In a fine lift, this part turns the rotation of a lead screw into the rise of a hollow rod. It also guides the rod's lower end.

- Datum: the shoulder on which the rod's foot sits.
- Lead screw M6 x 1, stainless, on the axis.
- Rod above: 17.9 mm outside, with an M12 x 1 internal thread 17 mm deep.
- Guide: an aluminium sleeve with a 22 mm bore.
- A 4 mm pin, pressed in radially 6 mm below the shoulder, slides in a slot of the sleeve and stops rotation. Its inner end stays 4 mm from the axis.
- Room below the shoulder: 16 mm at the bottom of the stroke.
- 20 N in normal work, 100 N when jammed; motor torque 50 N mm.
- 200 a year.

Brass C360 runs well on a stainless screw and in an aluminium bore, and turns quickly, so one turned piece serves as nut and bearing.

The body is 21.9 mm across, 0.1 mm under the sleeve's bore, and 14 mm long, which leaves 2 mm below it. Above the shoulder a 15 mm stud carries the M12 x 1 thread, with an undercut so that the rod seats squarely.

The M6 thread runs only through the stud, 15 mm long. Below it the bore opens to 7 mm, so the pin's hole doesn't cut the working thread. That hole is reamed to 3.97 mm for a press fit. The thinnest section, at the undercut, is 10.5 mm outside and 6 mm inside: 100 N gives 1.7 MPa.

The model, in FreeCAD:

```python
"""Lift nut. Runs on the M6 lead screw, and in the sleeve as the rod's second bearing.
z = 0 is its lower end; the shoulder under the rod lies at z = 14."""

import FreeCAD as App
import Part
from FreeCAD import Vector

PIN_D = 4
PIN_HOLE = PIN_D - 0.03
UNDERCUT = 2.5
PILOT_D = 22
NUT_L = 14
STUD_L = 15
KEY_Z = 8
NUT_D = PILOT_D - 0.1
NUT_BORE = 7
NUT_RECESS = 14


def turned(*corners):
    """A round body from the (diameter, z) corners of its outside."""
    points = [(0, corners[0][1]), *[(d / 2, z) for d, z in corners], (0, corners[-1][1])]
    outline = Part.makePolygon([Vector(x, 0, z) for x, z in points + points[:1]])
    return Part.Face(outline).revolve(Vector(0, 0, 0), Vector(0, 0, 1), 360)


d, top = NUT_D, NUT_L + STUD_L
nut = turned((d - 1, 0), (d, 0.5), (d, NUT_L - 0.5), (d - 1, NUT_L), (10.5, NUT_L), (10.5, NUT_L + UNDERCUT),
             (12, NUT_L + UNDERCUT), (12, top - 0.75), (10.5, top))
nut = nut.cut(Part.makeCylinder(3, top))
nut = nut.cut(Part.makeCylinder(NUT_BORE / 2, NUT_RECESS))
nut = nut.cut(Part.makeCylinder(PIN_HOLE / 2, d / 2, Vector(0, d / 2, KEY_Z), Vector(0, -1, 0)))

result = nut
Part.show(result)
```
